Just behind the nose of a drone, a 3 mm shelf carries the main power socket. The operator pulls its plug upward by hand, with up to 60 N, and about half of that reaches the shelf's front edge. We need the crosswise frame that holds this edge and keeps the thin plastic shell in shape, 100 a year.

Its front face is 58 mm behind the nose tip. There the shell is about 122 mm wide inside, widest at z 152 above the ground, and its floor is near z 98. A joining strip 20 mm wide and 1 thick runs along the floor's middle. The shelf lies at z 140 to 143 and ends in a tab 48 mm wide and 3 long. Two 2.4 mm air hoses pass at y 27 to 32 to the right, z 121 to 125. Fingers must reach the plug from above.

Only the lower half of the ring is needed. The frame stops at z 152, where the shell is widest, and the space above stays open for the hand.

It is a flat part with a curved edge, so a laser cuts it from 3 mm birch plywood, which bonds well and needs no tool. At the front face the edge follows the shell's inside with 0.12 mm left for adhesive, and is cut flat at the bottom to pass the joining strip. The laser cuts the edge square, but the shell widens toward the rear by about 1.1 mm a side over the plywood's 3 mm. So the gap grows to about 1.3 mm at the rear face, and thickened epoxy must fill it; a thin adhesive would hold only along the front corner.

A slot of 48.3 x 3.3 mm takes the shelf's tab. Above it remains a bridge 8.85 mm high. With 30 N spread over 48 mm, the bending moment is 180 N mm and the stress 180 / 39 = 4.6 MPa, far below what birch plywood bears. The hoses pass a 20 mm hole at y 30, z 123. A second one on the left keeps the piece symmetrical, so it can't be fitted the wrong way round. Varnish seals all but the bond faces.

The part in FreeCAD (millimetres):

```python
"""Nose former, drawn flat: x runs to the right, y is the height above the ground, and z runs aft from the front face."""

import math

import FreeCAD as App
import Part
from FreeCAD import Vector

SKIN = 1.2
BOND = 0.12  # bond line between a skin and what lies inside it
LINING = SKIN + BOND
PLY = 3
GLUE_PLAY = 0.3
HULL = [  # x, half width, top, bottom, fullness of the section
    (0, 0, 140, 140, 2.1), (8, 26, 164, 121, 2.1), (25, 44, 185, 108, 2.1), (60, 63, 208, 96, 2.2), (120, 79, 234, 85, 2.3),
    (200, 88, 254, 80, 2.4), (320, 93, 267, 77, 2.5), (450, 92, 271, 78, 2.6), (600, 86, 265, 89, 2.7), (750, 69, 257, 114, 2.7),
    (900, 51, 251, 146, 2.8), (1050, 35, 246, 175, 2.8), (1160, 28, 245, 190, 2.5), (1255, 23, 244, 198, 2.0)]
STRIP = (20, 1)
FORMER_X = dict(nose=58, front=162, bay=335, main=384, rear=619, tail=880)  # front faces
SHELF_Z = 140
TAB = 24


def blend(rows, at):
    """The row at a place between the given ones, on smooth curves that never overshoot them."""
    k = min(max(sum(r[0] <= at for r in rows) - 1, 0), len(rows) - 2)
    step = rows[k + 1][0] - rows[k][0]
    t = (at - rows[k][0]) / step

    def slope(j, i):
        near = [(rows[m + 1][i] - rows[m][i]) / (rows[m + 1][0] - rows[m][0]) for m in (j - 1, j) if 0 <= m < len(rows) - 1]
        return 2 * near[0] * near[-1] / (near[0] + near[-1]) if near[0] * near[-1] > 0 else 0

    return [(1 + 2 * t) * (1 - t) ** 2 * rows[k][i] + t * (1 - t) ** 2 * step * slope(k, i)
            + t * t * (3 - 2 * t) * rows[k + 1][i] + t * t * (t - 1) * step * slope(k + 1, i) for i in range(1, len(rows[0]))]


def solve(function, low, high):
    """Where a function changes its sign."""
    for _ in range(30):
        middle = (low + high) / 2
        low, high = (middle, high) if (function(middle) > 0) == (function(low) > 0) else (low, middle)
    return low


def curve(points, closed=False):
    spline = Part.BSplineCurve()
    spline.interpolate(Points=points, PeriodicFlag=closed, Parameters=[float(k) for k in range(len(points) + closed)])
    return spline.toShape()


HULL_CURVES = [(math.sqrt(x), *rest) for x, *rest in HULL]


def hull_point(x, angle, inset=0.0):
    """A point of the fuselage and its outward normal; the angle runs from the right side over the top."""
    def skin(x, a):
        half, top, bottom, n = blend(HULL_CURVES, math.sqrt(x))
        cos, sin = math.cos(math.radians(a)), math.sin(math.radians(a))
        r = (abs(cos) ** n + abs(sin) ** n) ** (-1 / n)
        return Vector(x, half * r * cos, (top + bottom) / 2 + (top - bottom) / 2 * r * sin)

    base = max(x - inset, 0.1)
    for _ in range(4 if inset else 1):
        point = skin(base, angle)
        normal = (skin(base, angle + 0.01) - point).cross(skin(base + 0.01, angle) - point)
        normal.normalize()
        base = max(x + inset * normal.x, 0.1)
    point = point - normal * inset
    return Vector(x, point.y, point.z), normal


def hull_ring(x, inset=0.0):
    return [hull_point(x, 10 * k - 90, inset)[0] for k in range(36)]


def former_outline(name):
    """The inside of the skins at the narrower face of a former, cut flat to pass the strips at crown and keel."""
    x = FORMER_X[name] + PLY * (FORMER_X[name] > 400)
    edge = lambda angle: hull_point(x, angle, LINING + STRIP[1] + BOND)[0]
    bottom, top = (edge(solve(lambda angle: edge(angle).y - STRIP[0] / 2, 0, end)).z for end in (-90, 90))
    outline = Part.Face(Part.Wire([curve([Vector(p.y, p.z, 0) for p in hull_ring(x, LINING)], True)]))
    return outline.common(Part.makePlane(300, top - bottom, Vector(-150, bottom, 0))).Faces[0]


def tab_slots(*slots):
    """Slots (u, v, width, height) for the tabs of other plates."""
    return [Part.makeBox(width + GLUE_PLAY, height + GLUE_PLAY, PLY,
                         Vector(u - (width + GLUE_PLAY) / 2, v - (height + GLUE_PLAY) / 2, 0))
            for u, v, width, height in slots]


former = former_outline("nose").extrude(Vector(0, 0, PLY))
former = former.cut(Part.makeBox(200, 100, PLY, Vector(-100, SHELF_Z + 12, 0)))
for x, y in ((-30, 123), (30, 123)):
    former = former.cut(Part.makeCylinder(10, PLY, Vector(x, y, 0)))
for slot in tab_slots((0, SHELF_Z + PLY / 2, 2 * TAB, PLY)):
    former = former.cut(slot)

result = former
Part.show(result)
```
